This piece closes the left wheel's recess in a pet robot's body and carries the wheel's bearing. Measure outward from the robot's middle plane and up or along from the axle line. The chassis offers four spigots, 5.6 mm across, ending 68.4 mm out: two stand 15.5 mm ahead, at heights 0 and +11, and two 15.5 mm behind, at −7 and +11. Each takes a 2.6 mm screw. The bearing, 16 mm outside and 5 mm wide, must sit from 96 to 101 mm out. It comes in from outside on its axle, with a clip 12 mm across behind it. The tyre has a radius of 56 mm and starts 73 mm out. The body shells' inside is at most 92.6 mm out. Their opening for the wheel has a radius of 59.5 mm about a point 8 mm behind the axle, and runs out ahead and below. A hard set-down puts 100 N on the bearing. Hair and dust are constant. One a robot, 10,000 a year.

The bearing sits far outside the chassis, so the housing is a dished wall with a tube standing on it. I mould it in ABS, in a mould that opens along the axle; tube, sockets and recess all draw that way. The tube is 21 mm across at its end and 21.7 mm at the wall. At 100 N and a lever of 27.5 mm it sees about 4.3 MPa. A moulded seat won't hold a press fit reliably, so the bearing's seat is 16.1 mm and the ring is bonded.

Four tight sockets would fight each other. The front lower one is round with 0.1 mm of play, the rear lower one is a slot along the line between them, and the upper two have 0.6 mm and only seat the housing. Ribs 1.6 mm thick run from the tube to each socket. The wall is 2.4 mm.

The part in CadQuery (millimetres):

```python
"""Left wheel housing. x points outward from the robot's middle plane, y backward from the axle and z up from the floor; the axle lies at z = 56."""

import math
import cadquery as cq

WALL = 2.4  # outer shells
PLATE = 2.0  # inner mouldings
DRAFT = 0.7  # degrees, on ribs and bosses
GAP = 0.2  # between mouldings
CLEAR = 2.9
BOSS = 5.6
TOWER_D = 9.0
SEAM_Z = 84
CHEST = dict(half=95, front=104, rear=108, y=41, z=SEAM_Z, high=142, blunt=2, full=3.15, square=2.55, lean=8, taper=0.02, flat=0.03)
BELLY = dict(CHEST, high=-59.6, blunt=3.7, full=2.08, lean=0, taper=0.015, flat=0.35)
WHEEL_WELL_X, WHEEL_WELL_Y, WHEEL_WELL_R, WHEEL_WELL_CORNER = 71, 8, 59.5, 5
AXLE_Z = 56
BEARING_X, BEARING_D, BEARING_W, BEARING_BOSS = 96, 16, 5, 21  # 688 ball bearing, 5.5 inboard of the tyre's middle
CLIP_OUT = 12
BEAM_Y = 15.5
SPIGOTS = [(-BEAM_Y, 56), (-BEAM_Y, 67), (BEAM_Y, 49), (BEAM_Y, 67)]  # y, z: they locate and carry a wheel housing
SPIGOT_X, SPIGOT_SEAT, SPIGOT_HEAD_X = 68.4, 3, 71.3
SPIGOT_PLAY = [(0.1, 0.1), (0.6, 0.6), (0.1, 0.7), (0.6, 0.6)]  # of each in its socket, across and along the line to the first


def sin(degrees):
    return math.sin(math.radians(degrees))


def cos(degrees):
    return math.cos(math.radians(degrees))


def tan(degrees):
    return math.tan(math.radians(degrees))


def oval(half, front, rear, square, count=24):
    """Points round a full oval."""
    turns = [52.5 + 360 * k / count for k in range(count)]
    reach = [(abs(cos(a)) ** square + abs(sin(a)) ** square) ** (-1 / square) for a in turns]
    return [(half * f * cos(a), (rear if sin(a) > 0 else front) * f * sin(a)) for a, f in zip(turns, reach)]


def loop(points):
    vectors = [cq.Vector(*p) for p in points]
    edge = cq.Edge.makeSpline(vectors, periodic=True, parameters=list(range(len(points) + 1)))
    return cq.Wire.assembleEdges([edge])


def egg(inset, half, front, rear, y, z, high, blunt, full, square, lean, taper, flat, rows=13):
    """The egg lofted through evenly spaced sections; with inset, the room inside a wall."""

    def section(t):
        """The egg's outline at the share t of its height."""
        r = (1 - t**full) ** (1 / blunt) * (1 - taper * t)
        level = z + (high - inset * math.copysign(1, high)) * t
        points = oval(r * (half - inset), r * (front - inset), r * (rear - inset), 2 + (square - 2) * r)
        return loop([(px, y + lean * t * t + py, level) for px, py in points])

    end = (1 - flat**blunt) ** (1 / full)
    shares = [end * sin(0.45 * k) for k in range(201)]
    side = [(half * (1 - t**full) ** (1 / blunt), high * t) for t in shares]
    run = [0]
    for a, b in zip(side, side[1:]):
        run.append(run[-1] + math.dist(a, b))
    stops = [run[-1] * k / (rows - 1) for k in range(rows)]
    return cq.Solid.makeLoft([section(max(t for t, s in zip(shares, run) if s <= stop)) for stop in stops])


def well_outline(x, r):
    """The wheel well's section at x, with its axle at z = 0."""
    y = WHEEL_WELL_Y
    return (
        cq.Workplane("YZ", origin=(x, 0, 0))
        .moveTo(y, r)
        .lineTo(-90, r)
        .lineTo(-90, -60)
        .lineTo(y + (r + 60 * sin(2)) / cos(2), -60)
        .lineTo(y + r * cos(2), r * sin(2))
        .threePointArc((y + r * cos(46), r * sin(46)), (y, r))
        .close()
        .val()
    )


def wheel_well(grow=0.0):
    """The recess that a tyre runs in; it widens outward by 2 degrees, for draft, and leans by 0.7, like the opening in the body shells."""
    r = WHEEL_WELL_R + grow
    x = WHEEL_WELL_X - grow
    well = cq.Solid.makeLoft([well_outline(x + 45, r + 1), well_outline(x, r + 1 - 45 * tan(2))], True)
    return (
        cq.Workplane(obj=well)
        .faces("<X")
        .edges("not (<Y or <Z)")
        .fillet(WHEEL_WELL_CORNER + grow)
        .rotate((WHEEL_WELL_X, 0, 0), (WHEEL_WELL_X, 1, 0), DRAFT)
        .translate((0, 0, AXLE_Z))
    )


def along_axle(x0, x1, d, d_end=None, y=0, z=AXLE_Z):
    """A cylinder or cone along x."""
    start, way = cq.Vector(x0, y, z), cq.Vector(math.copysign(1, x1 - x0), 0, 0)
    if d_end is None:
        return cq.Solid.makeCylinder(d / 2, abs(x1 - x0), start, way)
    return cq.Solid.makeCone(d / 2, d_end / 2, abs(x1 - x0), start, way)


def spigot(root, tip, y, z, d):
    """A drafted boss or core pin along x, d across at its tip."""
    return along_axle(root, tip, d + 2 * abs(tip - root) * tan(DRAFT), d, y=y, z=z)


def rib(y, z, tip):
    """A drafted rib from the tube to the socket at y, z."""
    length = math.hypot(y, z - AXLE_Z)
    g = abs(tip - WHEEL_WELL_X) * tan(DRAFT)
    return (
        cq.Workplane(cq.Plane((WHEEL_WELL_X, 0, AXLE_Z), (0, y, z - AXLE_Z), (1, 0, 0)))
        .center(length / 2, 0)
        .rect(length + 2 * g, 1.6 + 2 * g)
        .workplane(offset=tip - WHEEL_WELL_X)
        .rect(length, 1.6)
        .loft(ruled=True)
    )


def spigot_socket(y, z, across, along):
    """A drafted socket with its lead-in, and with this play across and along the line to the first spigot."""
    floor = cq.Plane((SPIGOT_X, y, z), (0, y - SPIGOTS[0][0] or 1, z - SPIGOTS[0][1]), (-1, 0, 0))
    length, width = BOSS + along, BOSS + across
    steps = []
    for start, deep, flare in ((0, SPIGOT_SEAT, DRAFT), (SPIGOT_SEAT - 0.4, 0.5, 45)):
        g = 2 * deep * tan(flare)
        base = cq.Workplane(floor).workplane(offset=start)
        if along > across:
            sections = base.slot2D(length, width).workplane(offset=deep).slot2D(length + g, width + g)
        else:
            sections = base.circle(width / 2).workplane(offset=deep).circle((width + g) / 2)
        steps.append(sections.loft(ruled=True))
    return steps[0].union(steps[1])


def wheel_housing():
    """The left wheel's well. A tube carries the bearing out into the wheel. Of the four sockets for the chassis's spigots,
    a round one and a slotted one on either side of the axle locate it; the upper two only seat it."""
    face, back, seat = BEARING_X + BEARING_W, SPIGOT_X - SPIGOT_SEAT, BEARING_D + 0.1  # the bearing is bonded, as a moulded seat holds no press fit
    part = wheel_well(WALL)
    for y, z in SPIGOTS:  # ribs from the tube to each socket
        part = part.union(rib(y, z, back + 0.2))
    part = part.union(spigot(WHEEL_WELL_X - 1, back, 0, AXLE_Z, BEARING_BOSS))
    for y, z in SPIGOTS:
        part = part.union(spigot(WHEEL_WELL_X - 1, back, y, z, TOWER_D))
    part = part.intersect(cq.Workplane(obj=egg(WALL + GAP, **BELLY)).union(egg(WALL + GAP, **CHEST)))
    part = part.cut(wheel_well())
    part = part.union(spigot(WHEEL_WELL_X - 1, face, 0, AXLE_Z, BEARING_BOSS))
    for y, z in SPIGOTS:
        part = part.union(spigot(WHEEL_WELL_X - 1, SPIGOT_HEAD_X, y, z, BOSS))
    part = (
        part.cut(along_axle(BEARING_X, face, seat))
        .cut(along_axle(face - 2.2, face, seat, seat + 0.3))
        .cut(along_axle(back, BEARING_X, CLIP_OUT + 1.5))
        .cut(spigot(back - 1, BEARING_X - PLATE, 0, AXLE_Z, BEARING_D + 0.4))
    )
    for (y, z), play in zip(SPIGOTS, SPIGOT_PLAY):
        part = part.cut(spigot_socket(y, z, *play)).cut(along_axle(back, SPIGOT_HEAD_X, CLEAR, y=y, z=z))
    return part


result = wheel_housing()
```
